Four short arms, two at each end of a delivery robot, hold its bumpers, serve as jacking points and take a tow strap, so 600 are needed a year. From an arm's inner end, a post 31.75 mm square comes down on its top face, centred at 18 mm on the front arms and at 58 mm on the rear ones; a 50 mm square jack pad lies under the first 50 mm, and a bumper beam rests on top from 180 to 243.5 mm, with M6 threads in its underside at 196 and 226 mm. When the robot pushes against a wall, one arm may take 1,130 N along its length, 35 mm above its axis, and a jack lifts with 800 N.

Square S235 tube, 31.75 mm with a 2.4 mm wall, gives flat faces for the post, pad and beam, and matches the post's width for welding. The push makes 1,130 N × 35 mm = 40 N m; with the direct load that is about 26 MPa at the screw holes. A hard collision asks more than this, and the section leaves a wide margin for it.

The arm is 240 mm long, so it ends 3.5 mm inside the beam's outer face and no steel edge can meet a person first.

The beam's screws come from below. Each passes a 12 mm hole in the lower wall and clamps on the upper wall through a 6.6 mm hole, which keeps the heads inside the tube and the walls uncrushed. Front and rear arms differ only in where the post is welded, so one cut and one drilling jig make all four.

The part in CadQuery (millimetres):

```python
"""Bumper arm."""

import cadquery as cq

BUMPER_Y = 700
BUMPER_ARM_Y = 520
BUMPER_ARM_L = 240
TUBE = 31.75
RAIL_WALL = 2.4
BEAM_BOLTS = (BUMPER_Y + 16, BUMPER_Y + 46)


def rounded_bar(width, height, radius, length):
    return cq.Workplane("XZ").rect(width, height).extrude(-length).edges("|Y").fillet(radius)


def make_bumper_arm():
    """y = 0 is its inner end; a tow strap goes round the pair."""
    inside = TUBE - 2 * RAIL_WALL
    arm = rounded_bar(TUBE, TUBE, RAIL_WALL + 0.5, BUMPER_ARM_L).cut(
        rounded_bar(inside, inside, 0.5, BUMPER_ARM_L)
    )
    seats = [(0, y - BUMPER_ARM_Y) for y in BEAM_BOLTS]
    bolts = cq.Workplane("XY").pushPoints(seats).circle(6.6 / 2).extrude(TUBE)
    heads = cq.Workplane("XY").pushPoints(seats).circle(12 / 2).extrude(-TUBE)  # the screws' heads pass here
    return arm.cut(bolts).cut(heads)


result = make_bumper_arm()
```
